A servo hangs in its tray by this piece, which also closes the gear room and holds the shafts' upper ends; 20,000 are needed a year, for use behind a petrol engine. From the middle of the servo's bottom, it meets a 40 x 20 case at z = 23.8, a deck with round lips 17.42 across at x = ±10.2 up to z = 25.3 and pads on its long edges at x = ±5.5, which it clamps at z = 23.84, a foam seal of 0.8 cord round the deck, four M2 screws at x = ±17.6, y = ±8 reaching z = 31.3, and the tray's four grommets under the tabs at z = 29.0, in 4.4 holes on 48 x 10. It holds bushes 5.0 x 1.6 at x = -9.8 and 6.0 x 2.2 at x = -0.8, both topping out at z = 36.1, and a 6 x 10 x 3 bearing at x = 10.2 from z = 35.0, below a horn at z = 39.6; it clears gears 16.5 across at x = 10.2 to z = 32.0 and 14.9 across at x = -0.8 to z = 34.3 (dished 9.6 across, its middle rises only to z = 33.9, where it meets the bush), carries about 190 N at bearing and larger bush, and stops a 2.5 pin at 5.6 radius round the bearing's axis, reaching z = 34.6, 90 degrees each way from +x, under 295 N.

Tabs, bosses and stops in one light piece point to injection moulding in PA6-GF30. Bearing seat, bush seats and registers are moulded with stock and finished in one holding, since they set the gears' centres.

- **Output:** the bearing's boss rises to z = 39.2 and keeps about 1.0 of wall round the bearing's top.
- **Stops:** two cored lugs join roof and side walls. Their cradles fit the pin, which spreads the 295 N.
- **Bushes:** bosses hang from the roof, and a spine 5.0 wide ties them to the bearing's collar.
- **Deck:** two registers bored to 17.40 grip its lips.
- **Tabs:** 2.3 thick, with 1.5 fillets at the roots and a rib between the holes.
- **Screws:** they form their thread in 1.7 pilots, reaching 7.5 into the nylon.

The roof is 1.4 thick. A groove across the crown bends round the centre bush, where only 0.7 of roof stands over the seat.

The part in CadQuery (millimetres):

```python
"""Top case."""

import math
import cadquery as cq

CASE_L, CASE_W, CASE_H = 40.0, 20.0, 36.8
CORNER_R, SEAM_CHAMFER = 1.2, 0.15
UPPER_SEAM_Z = 23.8
REGISTER_D, ROOM_D = 17.4, 17.2  # widths of the ovals inside the seals
OUTER_DRAFT, INNER_DRAFT, SHUT_DRAFT = 1.0, 0.6, 3.0
LEAD_IN = 0.3
SCREW_X, SCREW_Y = 17.6, 8.0  # outside the seals
SCREW_D = 2.0
SCREW_PITCH = 0.4
OUTPUT_X = 10.2
CENTRE_X = OUTPUT_X - 11.0
MOTOR_X = CENTRE_X - 9.0  # the second gear stands over the motor
THIRD_WHEEL_TIP = 14.9
FACE_GAP = 0.4
BUSH_D, BUSH_H, BUSH_PRESS = 5.0, 1.6, 0.04
CENTRE_BUSH_D, CENTRE_BUSH_H = 6.0, 2.2  # it takes 190 N at stall
ROOF_SEAT_Z = 36.1
FIRST_WHEEL_Z = 23.1
FIRST_WHEEL_H = 1.9
SECOND_WHEEL_H, OUTPUT_FACE = 1.3, 4.7
SECOND_WHEEL_Z = FIRST_WHEEL_Z + FIRST_WHEEL_H + FACE_GAP
THIRD_PINION_Z = SECOND_WHEEL_Z + SECOND_WHEEL_H + FACE_GAP
OUTPUT_TOP_Z = THIRD_PINION_Z + OUTPUT_FACE
THIRD_WHEEL_Z = OUTPUT_TOP_Z + FACE_GAP
UPPER_BUSH_Z, CENTRE_BUSH_Z = ROOF_SEAT_Z - BUSH_H, ROOF_SEAT_Z - CENTRE_BUSH_H
BEARING_D = 10.0
UPPER_BEARING_H = 3.0
OUTER_RING_BORE = 8.8
RING_RELIEF = 0.2
BEARING_PRESS = 0.01
UPPER_BEARING_Z = 35.0
STOP_R = 5.6
STOP_PIN_D = 2.5
TOP_Z = UPPER_SEAM_Z
SHOULDER_Z, SHOULDER_END_Z, SHOULDER_EDGE_R = 36.3, 33.8, 0.6
SLOPE_X, SLOPE_R = -3.2, 20.0  # the long slope leaves the shoulder here, in a shallow curve
BEVEL_X = 15.6  # and the short one here
CROWN_X0, CROWN_X1, CROWN_W, CROWN_ANGLE = -13.9, 17.4, 17.6, 60
ROOF, END_WALL = 1.4, 1.0
CROWN_ROOM_W = 15.2
GROOVE_X, GROOVE_W, GROOVE_SLOPE, GROOVE_BEND_R = -0.6, 1.0, 35, 4.6  # it bends round the centre bush
BOSS_D, BOSS_TOP_D, BOSS_Z, STEP_D, STEP_Z = 13.6, 11.0, 38.8, 9.6, 39.2
SHAFT_HOLE_D = 6.3
TAB_L, TAB_W, TAB_Z, TAB_T, TAB_ROOT_R = 54.4, 17.4, 29.0, 2.3, 1.5
MOUNT_X, MOUNT_Y, MOUNT_D = 24.0, 5.0, 4.4  # standard servo tray, four grommets on 48 x 10
RIB_X, RIB_W, RIB_H = 24.5, 1.4, 1.2
PILOT_D, PILOT_END_Z, REGISTER_Z = 1.7, 32.8, 25.5
BUSH_PROUD, BUSH_BOSS_D, CENTRE_BOSS_D, COLLAR_Z, COLLAR_D, SPINE_W = 0.1, 7.2, 8.8, 34.9, 12.4, 5.0
LUG_L, LUG_Y, LUG_Z, CRADLE_DEPTH, CRADLE_PLAY = 4.4, 4.6, THIRD_WHEEL_Z, 0.6, 0.05
LUG_CORE_X, LUG_CORE_Y, LUG_CORE_D = 7.2, 6.9, 1.4
WALL = 2.0


def tan(degrees):
    return math.tan(math.radians(degrees))


def level(z, x=0):
    return cq.Workplane("XY", origin=(x, 0, z))


CORNERS = [(sx, sy) for sx in (1, -1) for sy in (1, -1)]
SCREWS = [(sx * SCREW_X, sy * SCREW_Y) for sx, sy in CORNERS]
ENDS = [(OUTPUT_X, 0), (-OUTPUT_X, 0)]  # centres of the ovals' round ends


def rounded_rectangle(length, width, radius):
    return cq.Sketch().rect(length, width).vertices().fillet(radius)


def across(outline, reach):
    """A prism through (x, z) corners, reaching equally far to both sides."""
    return cq.Workplane("XZ", origin=(0, reach, 0)).polyline(outline).close().extrude(2 * reach)


def shoulder_block(lower=0.0):
    """The top case from the side, without its crown; lower sinks the line for the room inside."""
    end, top, low = CASE_L / 2, SHOULDER_Z - lower, SHOULDER_END_Z - lower
    outline = [(-end, TOP_Z), (end, TOP_Z), (end, low), (BEVEL_X, top), (SLOPE_X, top), (-end, low)]
    return (
        across(outline, CASE_W)
        .edges(cq.selectors.NearestToPointSelector((SLOPE_X, 0, top)))
        .fillet(SLOPE_R)
    )


def crown_block(lower=0.0):
    """The crown from the side; lower sinks its top and draws in its ends for the room inside."""
    top, foot, inset = CASE_H - lower, LUG_Z, lower * tan(CROWN_ANGLE / 2)
    run = (top - foot) / tan(CROWN_ANGLE)
    x0, x1 = CROWN_X0 + inset, CROWN_X1 - inset
    return across([(x0 - run, foot), (x1 + run, foot), (x1, top), (x0, top)], CASE_W)


def turned(outline):
    """A solid of revolution about z through (radius, z) corners."""
    return cq.Workplane("XZ").polyline(outline).close().revolve(360, (0, 0, 0), (0, 1, 0))


def seat(d, mouth_z, floor_z, stock=0.0, lead=LEAD_IN):
    """The room of a round seat with a lead-in at its mouth; stock stays on its wall and floor for a finishing cut."""
    way, r = math.copysign(1, floor_z - mouth_z), d / 2 - stock
    return turned([(0, mouth_z), (d / 2 + lead * tan(30), mouth_z), (r, mouth_z + way * (lead + stock / tan(30))),
                   (r, floor_z - way * stock), (0, floor_z - way * stock)])


def top_case_skin():
    """The top case's outside as one solid."""
    crown = (
        level(LUG_Z)
        .rect(CASE_L - END_WALL, CROWN_W + 2 * (CASE_H - LUG_Z) * tan(SHUT_DRAFT))
        .extrude(CASE_H - LUG_Z, taper=SHUT_DRAFT)
        .intersect(crown_block())
    )

    # with sloping sides, straight at both edges of the crown and round in between
    floor, lip = GROOVE_W / 2, GROOVE_W / 2 + (CASE_H - SHOULDER_Z) * tan(GROOVE_SLOPE)
    section = [(-floor, SHOULDER_Z), (floor, SHOULDER_Z), (lip, CASE_H), (-lip, CASE_H)]
    bend_outside = turned([(0, SHOULDER_Z), *[(GROOVE_BEND_R + x, z) for x, z in section[1:3]], (0, CASE_H)])
    bend_inside = turned([(0, SHOULDER_Z), *[(GROOVE_BEND_R + x, z) for x, z in section[::3]], (0, CASE_H)])
    groove = (
        across([(GROOVE_X + x, z) for x, z in section], CASE_W / 2)
        .union(bend_outside.translate((CENTRE_X, 0, 0)))
        .cut(bend_inside.translate((CENTRE_X, 0, 0)))
        .cut(across([*[(GROOVE_X + x, z) for x, z in section[1:3]], (OUTPUT_X, CASE_H), (OUTPUT_X, SHOULDER_Z)], CASE_W / 2))
    )

    wall, top = CASE_L / 2, TAB_Z + TAB_T
    under = wall + (TAB_Z - TOP_Z) * tan(INNER_DRAFT)  # under the tab the wall leans the other way
    over = wall - (top - TOP_Z) * tan(OUTER_DRAFT)
    side = [(wall - END_WALL, TOP_Z), (wall, TOP_Z), (under, TAB_Z), (TAB_L, TAB_Z), (TAB_L, top), (over, top),
            (over - 2 * tan(OUTER_DRAFT), top + 2), (wall - END_WALL, top + 2)]
    # drafted both ways from the parting at the tabs' underside
    tab_plan = (
        level(TAB_Z)
        .placeSketch(rounded_rectangle(TAB_L, TAB_W, CORNER_R))
        .extrude(CASE_H - TAB_Z, both=True, taper=OUTER_DRAFT)
    )
    tabs = (
        across(side, CASE_W)
        .edges(cq.selectors.BoxSelector((wall - END_WALL / 2, -1, TAB_Z - 0.1), (wall + END_WALL / 2, 1, top + 0.1)))
        .fillet(TAB_ROOT_R)
        .mirror("YZ", union=True)
        .intersect(tab_plan)
    )

    rib = level(TAB_Z + TAB_T).rect(2 * RIB_X, RIB_W).extrude(RIB_H, taper=SHUT_DRAFT)
    boss = turned([(0, CASE_H), (BOSS_D / 2, CASE_H), (BOSS_TOP_D / 2, BOSS_Z), (STEP_D / 2, BOSS_Z), (STEP_D / 2 - 0.2, STEP_Z), (0, STEP_Z)])
    mounts = (
        level(TAB_Z)
        .rarray(2 * MOUNT_X, 2 * MOUNT_Y, 2, 2)
        .circle(MOUNT_D / 2)
        .extrude(TAB_T, taper=INNER_DRAFT)
    )
    return (
        level(TOP_Z)
        .placeSketch(rounded_rectangle(CASE_L, CASE_W, CORNER_R))
        .extrude(CASE_H - TOP_Z, taper=OUTER_DRAFT)
        .intersect(shoulder_block())
        .edges()
        .filter(lambda e: e.Center().z > SHOULDER_END_Z - 0.1
                and (abs(e.Center().x) > SCREW_X or abs(e.Center().y) > SCREW_Y))
        .fillet(SHOULDER_EDGE_R)
        .union(crown.cut(groove))
        .union(tabs)
        .union(rib)
        .union(boss.translate((OUTPUT_X, 0, 0)))
        .cut(mounts)
    )


def stop_lugs():
    """Cored blocks between roof and side wall, each with a cradle for the stop pin; the bearing goes in between them."""
    face_x, height = OUTPUT_X - STOP_PIN_D / 2 + CRADLE_DEPTH, CASE_H - LUG_Z
    lugs = (
        level(LUG_Z, face_x - LUG_L / 2)
        .rarray(1, LUG_Y + CASE_W / 2, 1, 2)
        .rect(LUG_L, CASE_W / 2 - LUG_Y)
        .extrude(height, taper=-INNER_DRAFT)
    )
    rooms = [(CENTRE_X, 0, THIRD_WHEEL_TIP + 2 * FACE_GAP, height), (OUTPUT_X, 0, BEARING_D + FACE_GAP, height)]
    for side in (1, -1):
        rooms += [(OUTPUT_X, side * STOP_R, STOP_PIN_D + CRADLE_PLAY, height), (LUG_CORE_X, side * LUG_CORE_Y, LUG_CORE_D, COLLAR_Z - LUG_Z)]
    for x, y, d, deep in rooms:
        lugs = lugs.cut(cq.Solid.makeCone(d / 2, d / 2 - deep * tan(INNER_DRAFT), deep, cq.Vector(x, y, LUG_Z)))
    return lugs


BEARING_TOP_Z = UPPER_BEARING_Z + UPPER_BEARING_H


def top_case_room(stock=0.0):
    """The gear room, seats and pilot holes. Seats and registers are moulded with stock, and finished in one holding."""
    headroom = (
        level(LUG_Z)
        .rect(CASE_L, CROWN_ROOM_W + 2 * (CASE_H - ROOF - LUG_Z) * tan(SHUT_DRAFT))
        .extrude(CASE_H - ROOF - LUG_Z, taper=SHUT_DRAFT)
        .intersect(crown_block(ROOF))
        .union(shoulder_block(ROOF))
    )

    height = CASE_H - TOP_Z
    # the waist, whose walls bear on the deck's pads
    room = level(TOP_Z).rect(2 * OUTPUT_X, CASE_W - 2 * WALL).extrude(height, taper=INNER_DRAFT)
    for x, y in ENDS:
        room = room.union(cq.Solid.makeCone(ROOM_D / 2, ROOM_D / 2 - height * tan(INNER_DRAFT), height, cq.Vector(x, y, TOP_Z)))
    room = room.intersect(headroom)
    # Bosses for the bushes, and the bearing's collar, which also keeps the stop pin in its hole
    for x, d, z in ((MOTOR_X, BUSH_BOSS_D, UPPER_BUSH_Z + BUSH_PROUD), (CENTRE_X, CENTRE_BOSS_D, CENTRE_BUSH_Z + BUSH_PROUD), (OUTPUT_X, COLLAR_D, COLLAR_Z)):
        room = room.cut(cq.Solid.makeCone(d / 2, d / 2 + (CASE_H - z) * tan(SHUT_DRAFT), CASE_H - z, cq.Vector(x, 0, z)))
    # a spine ties the three together
    spine = (
        level(COLLAR_Z, MOTOR_X)
        .rect(OUTPUT_X - MOTOR_X, SPINE_W, centered=(False, True))
        .extrude(ROOF, taper=-SHUT_DRAFT)
    )
    room = (
        room.cut(spine)
        .cut(stop_lugs())
        .union(seat(BUSH_D - BUSH_PRESS, UPPER_BUSH_Z + BUSH_PROUD, ROOF_SEAT_Z, stock).translate((MOTOR_X, 0, 0)))
        .union(seat(CENTRE_BUSH_D - BUSH_PRESS, CENTRE_BUSH_Z + BUSH_PROUD, ROOF_SEAT_Z, stock).translate((CENTRE_X, 0, 0)))
        .union(seat(BEARING_D - BEARING_PRESS, COLLAR_Z, BEARING_TOP_Z, stock).translate((OUTPUT_X, 0, 0)))
        .union(level(UPPER_BEARING_Z, OUTPUT_X).circle(OUTER_RING_BORE / 2).extrude(UPPER_BEARING_H + RING_RELIEF))
        .union(level(UPPER_BEARING_Z, OUTPUT_X).circle(SHAFT_HOLE_D / 2).extrude(STEP_Z - UPPER_BEARING_Z))
    )
    for x, y in ENDS:  # registers for the deck's lips, bored out of the room's drafted wall
        room = room.union(seat(REGISTER_D, TOP_Z, REGISTER_Z, 2 * stock).translate((x, y, 0)))
    pilot = turned([(0, TOP_Z), (SCREW_D / 2, TOP_Z), (PILOT_D / 2 + 0.05, TOP_Z + 2 * SCREW_PITCH), (PILOT_D / 2 - 0.05, PILOT_END_Z), (0, PILOT_END_Z)])
    for x, y in SCREWS:
        room = room.union(pilot.translate((x, y, 0)))
    return room


# what the seam's chamfer takes off
bevel = (
    level(TOP_Z)
    .rect(TAB_L, TAB_L)
    .extrude(2 * SEAM_CHAMFER)
    .cut(
        level(TOP_Z)
        .placeSketch(rounded_rectangle(CASE_L - 2 * SEAM_CHAMFER, CASE_W - 2 * SEAM_CHAMFER, CORNER_R - SEAM_CHAMFER))
        .extrude(2 * SEAM_CHAMFER, taper=-45)
    )
)

result = top_case_skin().cut(top_case_room()).cut(bevel)
```
